- One pole of the supply inside a dry electronics housing; 480 a year. It carries 90 A at 16.8 V.
- Datum: y along the tray that it hangs under. Two nylon M3 standoffs hold it at y = −45.5 and 30.5.
- Eight speed controllers lie at y = −66, −28, 10 and 48, four on each side. Each needs its own lead, with an M3 ring terminal 6.5 mm wide.
- One more M3 terminal feeds a control board, near y = 70.
- The supply arrives from the rear on an M4 terminal 8.5 mm wide.
- Terminals are 0.8 mm thick, under 0.5 mm spring washers and screws 6 mm long.
- The other pole's bar runs parallel, 16 mm between axes.
- Room from y = −102 to 95. Leads are changed in service.

Ten screwed joints that are undone in service want clean, strong threads, so I choose free-cutting brass C360 over copper. A standard 10 × 6 mm bar is sawn to 168 mm, drilled, tapped and tinned.

Brass conducts less well, but the section is ample. At the M4 hole, the widest, 6 × 6 = 36 mm² remains, or at most 2.5 A/mm² at 90 A. The whole bar has about 0.19 mΩ, so it loses at most about 1.5 W.

At 10 mm wide it leaves 6 mm of air to the other pole. At 6 mm thick it takes the 4.7 mm of screw left under terminal and washer, and no tip comes through.

Each controller on the bar's own side gets a thread 10 mm ahead of its middle, and each one across gets one 13 mm behind. The leads so alternate, and terminals never stand closer than 9 mm. The M4 feed sits at the rear end, y = 80.

The model, in CadQuery:

```python
"""Power bar."""

import cadquery as cq

CLEAR = {2: 2.4, 2.5: 2.9, 3: 3.4, 4: 4.5, 5: 5.5, 6: 6.6, 10: 10.2, 24: 24.2}  # clearance holes
BAR = (10, 168, 6)
BAR_Y = 2
BAR_FIXINGS_Y, ESCS_Y, TAP_Y, FEED_Y = (-45.5, 30.5), (-66, -28, 10, 48), 70, 80
NEAR_TERMINALS_Y, FAR_TERMINALS_Y = [y - 10 for y in ESCS_Y], [y + 13 for y in ESCS_Y]  # for the controllers on the bar's own side, and for those across
TERMINALS_Y = [*NEAR_TERMINALS_Y, *FAR_TERMINALS_Y, TAP_Y]

bar = (
    cq.Workplane("XY")
    .center(0, BAR_Y)
    .rect(BAR[0], BAR[1])
    .extrude(-BAR[2])
    .faces(">Z")
    .workplane(origin=(0, 0, 0))
    .pushPoints([(0, y) for y in TERMINALS_Y])
    .hole(3)
    .faces(">Z")
    .workplane(origin=(0, 0, 0))
    .pushPoints([(0, y) for y in BAR_FIXINGS_Y])
    .hole(CLEAR[3])
    .faces(">Z")
    .workplane(origin=(0, 0, 0))
    .pushPoints([(0, FEED_Y)])
    .hole(4)
)

result = bar
```
